- Supports a cart's deck plate between two cross beams.
- Datum: face of the first beam, and the beams' lower edge.
- Beams: steel channels 200 mm high, 370 mm apart in the clear. A piece may meet a channel's back at one end and its flange edges at the other.
- Deck: lies on the beams at 200 mm.
- In one bay of three, a cross bar 70 wide and 25 deep hangs under the deck, centred 125 mm from the first beam. It must pass freely.
- Load: 10 kN set down anywhere.
- One pattern for all bays.
- 300 a year.

Three hundred a year, all alike, suits a flat laser-cut piece that is simply welded in. It is S235, 16 mm thick, 370 mm long and the full 200 mm high. That height is more than the load needs, but it lets the ends reach both flanges of a channel where there is no back to weld to.

The cross bar passes through a notch in the top edge, 90 mm wide and 35 mm deep. That leaves 10 mm at each side and below. Below the notch 165 mm remains; 10 kN at mid-span gives 0.93 kN·m, and even that moment on the notched section is only 13 MPa.

Every piece has the notch, though only five in a cart use it. A second pattern would save nothing and could be fitted in the wrong bay.

The model, in FreeCAD:

```python
"""Stringer. x counts from the first beam's face. y is the height above the rail head, so the beams' lower edge lies at y = 484."""

import FreeCAD as App
import Part
from FreeCAD import Vector

DECK_TOP = 700
DECK_T = 16
UNDER = DECK_TOP - DECK_T
BEAM_H = 200
BEAM_W = 75
BEAM_Z = UNDER - BEAM_H
RIB_T = 16
BAY = 370
BAY_X = [-1010 + k * (BAY + BEAM_W) for k in range(3)]
BAR_W = 70
BAR_T = 25
CRADLE_X = (-1130, 1635)
CRADLE_BOLT_X = 245


def plate(outline, t):
    """A flat piece, with z = 0 in the middle of its thickness."""
    points = [Vector(x, y, -t / 2) for x, y in outline]
    face = Part.Face(Part.makePolygon(points + points[:1]))
    return face.extrude(Vector(0, 0, t))


bar, gap, deep = CRADLE_X[0] + CRADLE_BOLT_X - BAY_X[0], BAR_W / 2 + 10, BAR_T + 10

result = plate([(0, BEAM_Z), (BAY, BEAM_Z), (BAY, UNDER), (bar + gap, UNDER), (bar + gap, UNDER - deep), (bar - gap, UNDER - deep), (bar - gap, UNDER), (0, UNDER)], RIB_T)
Part.show(result)
```
